Design the piece that holds an unsteered rear wheel of a sidewalk robot between its suspension arms. Put the datum in the middle of the lower pivot, with y toward the wheel and z up. Both arms pivot about x, at z = 0 and z = 70, on 8 mm shoulder screws with M6 ends; their legs are 75 mm apart. A damper's 14 mm wide eye takes the same kind of screw at z = 100, and leans 56° inward with a 39 mm spring round it. The wheel's axle ends in a 44 mm flange at y = 37, z = 31, with a 16 mm pilot and four M6 threads, 7.5 mm deep, 21 mm apart in x and 23 in z. Its lead, with a 14 mm plug, comes out through the pilot. On a bump the wheel pushes up with 0.95 kN, 46 mm outboard of the flange. The yearly need is 80, for use in rain.

The bump makes 0.95 × 46 = 44 N m at the flange. Taken by the two pairs of screws 23 mm apart, that is about 0.95 kN a screw, which M6 bears easily. So I keep the axle's own four screws and give them a stiff seat: a 42 × 44 mm boss on a 44 mm wide spine.

At 80 a year I mill it from 6061-T6, from both sides. Two bars, 73.8 mm wide, fit between the arms' legs and hold each shoulder 8 mm deep.

The piece is 54 mm thick at the axle. The screws' heads therefore sink 36 mm into it from behind, which leaves 18 mm under the head and lets a 25 mm screw reach 7 mm into the flange's thread. The pilot's bore runs right through for the lead and its plug.

The damper's fork has a 14.4 mm slot. Above the upper bar its back is cut away to y = −9, to make room for the leaning spring.

CAD program (CadQuery, mm):

```python
"""Rear upright."""

import math
import cadquery as cq

TYRE_R = 115
FRONT, REAR, LEFT, RIGHT = 1, -1, 1, -1
SIDES = (LEFT, RIGHT)
CORNERS = [(FRONT, LEFT), (FRONT, RIGHT), (REAR, LEFT), (REAR, RIGHT)]
PIVOT_SPAN = 70
OUTER_Y, OUTER_Z = 237, 84  # the lower pivot, from the robot's middle and from the ground
LEAD_IN, BEVEL = 0.5, 1  # chamfers: on the shoulder screws' bores; on the pilot's bore and the bars' back corners
CLEAR = {3: 3.4, 4: 4.5, 5: 5.5, 6: 6.6, 8: 9}
HEAD_CLEAR = {4: 8.5, 5: 10.5, 6: 11}
PIN_D = 8
PIVOT_SOCKET = 8
TAP_DEPTH = 13
PIVOT_W = 73.8  # the bars' width, between the arms' legs
DAMPER_RISE = 100
LUG_GAP = 14.4
LUG_W = 35.4
LUG_H = 18
UPRIGHT_BACK = -17
UPRIGHT_FACE = 8
SPINE_W = 44
UPRIGHT_FILLET = 7
AXLE_RISE = TYRE_R - OUTER_Z
EAR_GAP = 60
EAR_T = 10
KNUCKLE_BACK, HUB_FACE_Y, PILOT_D = 256, 274, 16
AXLE_SCREWS = [(e * 10.5, s * 11.5) for e, s in CORNERS]


def side_face(x, y, z):
    """A place whose Z looks out of the side at x."""
    return cq.Workplane(cq.Plane((x, y, z), (0, 1, 0), (math.copysign(1, x), 0, 0)))


FORK_BACK = -LUG_H / 2
UPRIGHT_FOOT = AXLE_RISE - EAR_GAP / 2 - EAR_T
UPRIGHT_BARS = [(UPRIGHT_FOOT, 10), (PIVOT_SPAN - 11, PIVOT_SPAN + 11)]
UPRIGHT_TOP = DAMPER_RISE + LUG_H / 2


def upright_outline():
    """Seen from the wheel: two pivot bars, the spine between them and the damper's fork on top."""
    (low_0, high_0), (low_1, high_1) = UPRIGHT_BARS
    half = [
        (PIVOT_W / 2, low_0),
        (PIVOT_W / 2, high_0),
        (SPINE_W / 2, high_0),
        (SPINE_W / 2, low_1),
        (PIVOT_W / 2, low_1),
        (PIVOT_W / 2, high_1),
        (LUG_W / 2, high_1),
        (LUG_W / 2, UPRIGHT_TOP),
    ]
    return half + [(-x, z) for x, z in reversed(half)]


def upright_blank():
    """The origin is the middle of the lower pivot, and the wheel lies toward +Y."""
    thickness = UPRIGHT_FACE - UPRIGHT_BACK
    blank = (
        cq.Workplane("XZ", origin=(0, UPRIGHT_FACE, 0))
        .polyline(upright_outline())
        .close()
        .extrude(thickness)
        .edges("|Y")
        .filter(lambda e: abs(e.Center().x) < PIVOT_W / 2 - 1 and e.Center().z < UPRIGHT_TOP - 1)
        .fillet(UPRIGHT_FILLET)
        .edges("|Z and <Y")
        .filter(lambda e: abs(e.Center().x) > PIVOT_W / 2 - 1)
        .chamfer(BEVEL)
    )
    fork_gap = (
        cq.Workplane("XZ", origin=(0, UPRIGHT_FACE, UPRIGHT_TOP))
        .slot2D(2 * (UPRIGHT_TOP - UPRIGHT_BARS[1][1] - 5), LUG_GAP, 90)
        .extrude(thickness)
    )
    spring_room = (  # room for the spring
        cq.Workplane("XY")
        .box(PIVOT_W, 20, 40, centered=(True, False, False))
        .translate((0, FORK_BACK - 20, UPRIGHT_BARS[1][1]))
    )
    blank = blank.cut(fork_gap).cut(spring_room)

    for s in SIDES:
        for k in (0, 1):
            blank = blank.copyWorkplane(side_face(s * PIVOT_W / 2, 0, k * PIVOT_SPAN)).cboreHole(
                6, PIN_D, PIVOT_SOCKET, PIVOT_SOCKET + TAP_DEPTH + 3
            )
    blank = blank.faces("<X or >X").edges("%CIRCLE").chamfer(LEAD_IN)

    lug = side_face(LUG_W / 2, 0, DAMPER_RISE)
    return (
        blank.copyWorkplane(lug)
        .hole(PIN_D, LUG_W / 2)
        .copyWorkplane(lug)
        .hole(6, LUG_W)
        .edges(cq.selectors.NearestToPointSelector((LUG_W / 2, 0, DAMPER_RISE)))
        .chamfer(LEAD_IN)
    )


def upright_boss():
    return (
        cq.Workplane("XZ", origin=(0, UPRIGHT_FACE, AXLE_RISE))
        .rect(SPINE_W - 2, SPINE_W)
        .extrude(UPRIGHT_FACE + OUTER_Y - HUB_FACE_Y)
        .edges("|Y")
        .fillet(8)
    )


back = cq.Workplane("XZ", origin=(0, UPRIGHT_BACK, AXLE_RISE))
upright = (
    upright_blank()
    .union(upright_boss())
    .copyWorkplane(back)
    .hole(PILOT_D)
    .edges(
        cq.selectors.NearestToPointSelector((0, UPRIGHT_BACK, AXLE_RISE))
        + cq.selectors.NearestToPointSelector((0, HUB_FACE_Y - OUTER_Y, AXLE_RISE))
    )
    .chamfer(BEVEL)
    .copyWorkplane(back)
    .pushPoints(AXLE_SCREWS)
    .cboreHole(CLEAR[6], HEAD_CLEAR[6], KNUCKLE_BACK - OUTER_Y - UPRIGHT_BACK)
)

result = upright
```
